A small wedge at the front of a fighting robot swings through 57° on this pin. Measure along the pin from the middle of the hinge.

The pin turns in an aluminium eye, 14.2 wide with a 4.05 bore. On either side a cheek of the wedge starts at 7.3, with a 4.0 bore that is blind and ends at 15.9. The pin must turn with the cheeks and must not walk out, and there is no room for clips or nuts. In each cheek an M3 screw crosses the bore at 12.45, square to the pin and 2.1 off its axis. These screws are fitted last and hold the wedge's blade.

An opponent's weight puts 15 N on the wedge, and hits put far more on it. We'll use six a year.

The crossing screws overlap the bore, so they can lock the pin as cotters. Two notches, 3.2 mm wide, let them pass. Once the screws are in, the pin can neither slide nor turn in the cheeks.

Each notch is cut to 0.5 mm from the axis, 0.1 mm clear of the screw's side. About 2.5 mm of the pin's depth remains there. At the eye's faces, where hits try to shear it, the pin is still fully round.

It is sawn from drawn 5/32 inch bar, 3.97 mm across, which fits both bores as drawn. Toughened 42CrMo4 resists bending under hits, and blackening slows rust. At 31.6 mm it has 0.2 mm to spare between the blind ends. Both notches are milled in one set-up, so they line up with each other.

The model, in CadQuery:

```python
"""Hinge pin. Turns in the bracket's eye, and ties both cheeks together."""

import cadquery as cq

LEFT, RIGHT = 1, -1
SIDES = (LEFT, RIGHT)
LEAD_IN = 0.3
BLADE_SCREW_X = 12.45
PIN_D = 3.97
PIN_LENGTH = 31.6
PIN_NOTCH_WIDTH, PIN_NOTCH_FLOOR = 3.2, 0.5  # the blade's screws pass through the notches as cotters

pin = (
    cq.Workplane("YZ")
    .circle(PIN_D / 2)
    .extrude(PIN_LENGTH / 2, both=True)
    .faces("<X or >X")
    .edges()
    .chamfer(LEAD_IN)
)
notches = (
    cq.Workplane("XY")
    .pushPoints([(side * BLADE_SCREW_X, -PIN_NOTCH_FLOOR - PIN_D / 2) for side in SIDES])
    .box(PIN_NOTCH_WIDTH, PIN_D, PIN_D)
)

result = pin.cut(notches)
```
